A vertical spindle in a fraction collector needs a signal once per turn. This part carries the pin that gives it, and also keeps a loose gear from sliding off the spindle's lower end.

Datum is the spindle's lower end, measured upward. The spindle is 8 mm across and has a flat 0.5 mm deep from 0 to 7 mm. The gear's hub, 16 mm across, begins at 8 mm and must stay free to turn on the spindle. The pin is a 3 x 22 mm dowel, radial, 3.75 mm up. Seen from above, it stands 90 degrees anticlockwise from the flat, with its tip 26 mm from the axis, where it passes through a light switch.

Loads are only the gear's weight and the pin's own inertia at 120 degrees/s. The place is dry. It must come off for service. We build 600 a year.

The job is to hold a pin at a known angle and stop a gear from dropping. A turned aluminium ring does both: 16 mm across, 7.5 mm long, with an 8 mm bore.

Its length leaves 0.5 mm below the gear's hub, so the gear turns freely but cannot come off. Its diameter matches the hub and leaves a 4 mm wall.

Two radial holes lie at mid-length, 3.75 mm up, 90 degrees apart. One is tapped M3 for a set screw that bears on the spindle's flat. That fixes the angle and lets the collar come off. The other is reamed to 2.98 mm, so the 3 mm dowel is a press fit over the full 4 mm. With its inner end flush with the bore, the 22 mm dowel ends at the 26 mm radius.

The part in build123d (millimetres):

```python
"""Index collar. Fast on the spindle, it carries the index pin and keeps the pinion on."""

from build123d import *

SPINDLE_END = 8
FLAG_D = 3
INDEX_COLLAR_D, INDEX_COLLAR_L = 16, 7.5
DOWEL_FIT = 0.02  # undersize reamer
UP = (Align.CENTER, Align.CENTER, Align.MIN)


def steps(*lengths, start=0, edge=0.4):
    """Half section of a turned piece from (diameter, length) pairs, with its outer corners chamfered."""
    points, z = [(0, start)], start
    for k, (d, length) in enumerate(lengths):
        before = lengths[k - 1][0] if k else 0
        after = lengths[k + 1][0] if k + 1 < len(lengths) else 0
        r, top = d / 2, z + length
        points += [(r - edge, z), (r, z + edge)] if d - before > 2.2 * edge else [(r, z)]
        points += [(r, top - edge), (r - edge, top)] if d - after > 2.2 * edge else [(r, top)]
        z = top
    return half_section([*points, (0, z)])


def half_section(points):
    return Face(Wire.make_polygon([(r, 0, z) for r, z in points]))


def bore(d, z0, z1, lead=(0.4, 0.4)):
    """A bore with a lead-in chamfer at its lower and upper end."""
    r = d / 2
    low = [(r + lead[0], z0), (r, z0 + lead[0])] if lead[0] else [(r, z0)]
    high = [(r, z1 - lead[1]), (r + lead[1], z1)] if lead[1] else [(r, z1)]
    return Solid.revolve(half_section([(0, z0), *low, *high, (0, z1)]), 360, Axis.Z)


def index_collar_blank():
    with BuildPart() as blank:
        revolve(steps((INDEX_COLLAR_D, INDEX_COLLAR_L), edge=0.3), Axis.Z)
        add(bore(SPINDLE_END, 0, INDEX_COLLAR_L), mode=Mode.SUBTRACT)
    return blank.part


with BuildPart() as collar:
    add(index_collar_blank())
    with Locations(Pos(0, 0, INDEX_COLLAR_L / 2) * Rot(0, 90, 0)):
        Cylinder(1.5, INDEX_COLLAR_D, align=UP, mode=Mode.SUBTRACT)
    with Locations(Pos(0, 0, INDEX_COLLAR_L / 2) * Rot(-90, 0, 0)):
        Cylinder((FLAG_D - DOWEL_FIT) / 2, INDEX_COLLAR_D, align=UP, mode=Mode.SUBTRACT)

result = collar.part
```
